Behind the gear of a robot joint, this part holds the motor's stator, the shaft's rear bearing and the brake. All depths are from the joint's seam. The gear ends at 25 mm, with a 55 mm spigot 1 mm longer, and is clamped by twelve M3 x 25 screws on a 62 mm circle whose heads sit at 5 mm. The stator is 54 mm across and fills 26.5 to 48.5 mm; its leads leave at the rear, 21.5 mm from the axis. The bearing, 15 x 24 x 5 mm, lies at 50 to 55 mm. There the brake begins, held with the drive board by three M2.5 screws on a 44 mm circle that reach forward to 50 mm. The motor's stall torque is 2.1 N m, and its heat must get out. The joint slides into a 72 mm bore. Yearly need: 2,000.

Heat and alignment matter more here than strength, so I turn it from 6061 aluminium, which conducts well, and anodise it. A 69 mm flange, 5.5 mm thick, takes the gear's screws with 5 mm of thread. Behind it the body narrows to 58 mm, which leaves a wall of about 2 mm round the stator.

The stator bonds into a 54.1 mm bore and rests on a ledge 1 mm wide. The floor behind is 6 mm thick and gives the M2.5 screws nearly 5 mm of thread. The bearing enters from the rear against a 1 mm lip, and the brake then keeps it there, so it needs no retaining ring. That bore is therefore cut from the other side, and the second chucking must be trued to the gear's seat.

A slot 6 mm wide runs outward through the floor, midway between two of the brake screws, and lets the motor's leads out.

CAD program (FreeCAD, mm):

```python
"""Large housing."""

import FreeCAD as App
import Part
from FreeCAD import Vector
import math

BOND = 0.1
SLIP_FIT = 0.02
SCREW = 2.5  # thread of the screws that hold the board and the brake
HOUSING_FLANGE = 5.5
BEARING_OD = 24
BEARING_W = 5
LIP_D, LIP, STATOR_STEP = 21.5, 1, 1.5  # the housing's floor holds the bearing against the brake
LEAD_W = 6
LEAD_ANGLE = 60

board_pcd = 44  # three screws hold the board and the brake

d = 78  # outside of the link that the joint slides into
count = 12  # clamp screws
thread, pcd = 3, 62  # clamp screws: thread, circle
gear_end = 25  # seam to the back of the gear
body = 58  # motor housing
stator = 54
rotor = 33
stack = 22  # stator's length

gear = d - 9
gear_seat = stator + 1
gear_z = -gear_end - 1
wall_z = gear_z - 0.5 - stack - STATOR_STEP
brake_z = wall_z - BEARING_W


def disc(d, z0, z1):
    return Part.makeCylinder(d / 2, z0 - z1, Vector(0, 0, z1))


def holes(d, pcd, count, z0, z1):
    cylinders = []
    for i in range(count):
        a = 2 * math.pi * i / count
        center = Vector(pcd / 2 * math.cos(a), pcd / 2 * math.sin(a), z1)
        cylinders.append(Part.makeCylinder(d / 2, z0 - z1, center))
    return cylinders


# Where the leads leave the stator's rear face; from there a slot runs outward, through the floor.
slot_x = rotor / 2 + 2 + LEAD_W / 2
slot_h = wall_z + STATOR_STEP - brake_z
lead_slot = (
    Part.makeCylinder(LEAD_W / 2, slot_h, Vector(slot_x, 0, brake_z))
    .fuse(Part.makeBox(body / 2, LEAD_W, slot_h, Vector(slot_x, -LEAD_W / 2, brake_z)))
    .removeSplitter()
    .rotated(Vector(0, 0, 0), Vector(0, 0, 1), LEAD_ANGLE)
)

result = (
    disc(gear, -gear_end, -gear_end - HOUSING_FLANGE)
    .fuse(disc(body, -gear_end, brake_z))
    .removeSplitter()
    .cut(disc(gear_seat, 0, gear_z - 0.5))
    .cut(disc(stator + BOND, 0, wall_z + STATOR_STEP))
    .cut(disc(stator - 2, 0, wall_z + LIP))
    .cut(disc(LIP_D, 0, brake_z))
    .cut(disc(BEARING_OD + SLIP_FIT, wall_z, brake_z))
    .cut(holes(thread, pcd, count, 0, -gear_end - HOUSING_FLANGE))
    .cut(holes(SCREW, board_pcd, 3, wall_z + 3.5, brake_z))
    .cut(lead_slot)
    .removeSplitter()
)
Part.show(result)
```
